An idler gear in an oil-filled case runs on one ball bearing, 15 × 35 × 11 mm, and this part carries that bearing from the case's roof. Take the seat in the roof as zero: it is the floor of a recess 28 mm across and 2 deep, with a 7 mm hole through it for an M6 screw from outside. The bearing lies from 15.5 to 26.5 mm, and a washer with an M6 screw holds its inner ring. The gear starts at 13 mm and has a 30 mm opening in front of the bearing. The part must shift 0.5 mm either way on its seat to set the gears' backlash. At the motor's peak, the two tooth forces add up to 1,060 N across the bearing's middle. Annual quantity: 300.

The pin stands on one end and is loaded 21 mm up, so it needs a broad foot. I turn it from 42CrMo4 with a 24 mm foot, which has 2 mm of room all round in its recess and can slide to set the backlash. Tipping about the foot's edge takes 1,060 × 21/12 = 1.9 kN from the screw. Sliding is harder to stop: at a friction of 0.12 it takes 8.8 kN, so the M6 must be class 12.9, tightened to 17 N m, which gives about 16 kN. Class 8.8 gives only 9 to 10 kN, and the scatter of tightening can use up that margin.

Above the foot a 20 mm shoulder passes through the gear's opening and seats the bearing's inner ring. The 15 mm seat ends at 26 mm, 0.5 short of the bearing, so the washer clamps the ring. Bending at the shoulder is about 18 MPa. Both ends are tapped M6, 12 deep.

The model, in FreeCAD:

```python
"""Idler pin. z runs away from the roof and is zero at the gear's near face; the seat in the roof is at z = -13."""

import FreeCAD as App
import Part
from FreeCAD import Vector

EDGE = 0.5
GEAR_AT = 100
IDLER_LIP = 2.5
IDLER_PIN_D = 15
IDLER_BEARING_W = 11
IDLER_SEAT = -94
IDLER_FOOT_D = 24
DROP = 7

PIN_FOOT, PIN_END = -IDLER_SEAT - GEAR_AT - DROP, IDLER_LIP + IDLER_BEARING_W - 0.5

# End screws
SCREW_D, SCREW_PITCH, SCREW_DEPTH = 6, 1, 12

# Foot, collar and bearing seat, their outside corners chamfered
# (a cylinder's Edges[0] is its top rim, Edges[2] its bottom rim)
foot = Part.makeCylinder(IDLER_FOOT_D / 2, -2 - PIN_FOOT, Vector(0, 0, PIN_FOOT))
foot = foot.makeChamfer(EDGE, [foot.Edges[0], foot.Edges[2]])
collar = Part.makeCylinder(20 / 2, IDLER_LIP + 2, Vector(0, 0, -2))
collar = collar.makeChamfer(EDGE, [collar.Edges[0]])
seat = Part.makeCylinder(IDLER_PIN_D / 2, PIN_END - IDLER_LIP, Vector(0, 0, IDLER_LIP))
seat = seat.makeChamfer(EDGE, [seat.Edges[0]])
pin = foot.fuse(collar).fuse(seat)

# The tap drills from the two ends meet inside the pin
bore = Part.makeCylinder((SCREW_D - SCREW_PITCH) / 2, PIN_END - PIN_FOOT, Vector(0, 0, PIN_FOOT))
top_hole = Part.makeCylinder(SCREW_D / 2, SCREW_DEPTH, Vector(0, 0, PIN_END - SCREW_DEPTH))
foot_hole = Part.makeCylinder(SCREW_D / 2, SCREW_DEPTH, Vector(0, 0, PIN_FOOT))

result = pin.cut(bore).cut(top_hole).cut(foot_hole).removeSplitter()
Part.show(result)
```
